In a bench-top vacuum coater, an upright shaft swings a shutter over the sources. This part carries the shaft through the baseplate and keeps the vacuum. Heights count from the plate's top face.

- Plate: 20 mm thick, hole 26 mm, vacuum above. A cover sheet on it leaves 39 mm free round the hole.
- Stock items for such holes: O-ring 30 x 2.5 mm, locknut M25 x 1.5, 6 mm high.
- Shaft: 7.94 mm, put in from above. O-rings of 2 mm cord sit in its 5 mm grooves at -8 and -14. At -22 it steps down to 6 mm.
- Bearings: two of 6 x 13 x 5 mm, at -22 to -27 and -31 to -36. The drive's 16 mm hub turns from -37 down.
- Load: air lifts the shaft with 5 N; a blade of about 50 g hangs 72 mm off its axis.
- Motion: 75° swings at 90°/s; seals greased.
- Need: 40 a year.

The port has to seal twice, against the plate and against a turning shaft, and hold two bearings in line with the second seal. I turn it from 304, which needs no coating in vacuum.

- **Plate seal:** a 30 mm step, 1.9 high, centres the O-ring and stops on the plate, so the squeeze is (2.5 - 1.9)/2.5 = 24% however hard the nut is pulled.
- **Shaft seal:** the bore is reamed to 8 mm. Over 5 mm grooves that leaves 1.5 mm for a 2 mm cord, or 25%. Its mouth opens to 9.4 mm, because the free rings measure 9 mm and would be cut by a sharp edge.
- **Bearings:** the seat is 12.986 mm, a light press, and 14 deep for 5 + 4 + 5. Its shoulder takes the 5 N of lift. The blade's 35 N mm puts about 35/9 = 4 N on each bearing.
- **Alignment:** seal bore and seat are cut in one chucking.
- **Length:** the shank ends at -36, 1 mm above the hub.

The model, in CadQuery:

```python
"""Shutter port."""

import cadquery as cq

BASE_T = 20
PORT_SHANK = 25.4
PORT_THREAD = 25
PORT_PITCH = 1.5
PORT_L = 36
PORT_HEAD_D = 38
PORT_HEAD_H = 12
PORT_STEP = (30, 1.9)  # centres the O-ring and sets its squeeze, in place of a face groove
SHAFT_D = 8
BEARING_D, BEARING_W, BEARING_GAP, BEARING_PRESS = 13, 5, 4, 0.014  # 686 in an N7 seat
BEARING_Z = [-PORT_L + BEARING_W + BEARING_GAP, -PORT_L]
SHOULDER_Z = BEARING_Z[0] + BEARING_W


def root_of(d, pitch):
    """The diameter just under an outside thread."""
    return round(d - 1.3 * pitch, 1)


def port_blank(head=PORT_HEAD_H):
    """A 1 inch baseplate bolt: a head with the step for its O-ring, a shank and an M25 x 1.5 thread."""
    top = (
        cq.Workplane("XY")
        .workplane(offset=PORT_STEP[1])
        .circle(PORT_HEAD_D / 2)
        .extrude(head - PORT_STEP[1])
        .faces(">Z")
        .edges()
        .chamfer(0.5)
    )
    step = cq.Workplane("XY").circle(PORT_STEP[0] / 2).extrude(PORT_STEP[1])
    shank = cq.Workplane("XY").circle(PORT_SHANK / 2).extrude(4 - BASE_T)
    thread = (
        cq.Workplane("XY")
        .circle(PORT_THREAD / 2)
        .extrude(-PORT_L)
        .faces("<Z")
        .edges()
        .chamfer((PORT_THREAD - root_of(PORT_THREAD, PORT_PITCH)) / 2)
    )
    return top.union(step).union(shank).union(thread)


# lead-in for the seals
lead_in = (
    cq.Workplane("XZ")
    .polyline([
        (0, PORT_HEAD_H - 2),
        (SHAFT_D / 2, PORT_HEAD_H - 2),
        (SHAFT_D / 2 + 0.7, PORT_HEAD_H),
        (0, PORT_HEAD_H),
    ])
    .close()
    .revolve(360, (0, 0, 0), (0, 1, 0))
)

port = (
    port_blank()
    .faces("<Z").workplane().hole(SHAFT_D)
    .cut(lead_in)
    .faces("<Z").workplane().hole(BEARING_D - 2, SHOULDER_Z + 1 + PORT_L)
    .faces("<Z").workplane().hole(BEARING_D - BEARING_PRESS, SHOULDER_Z + PORT_L)
)

result = port
```
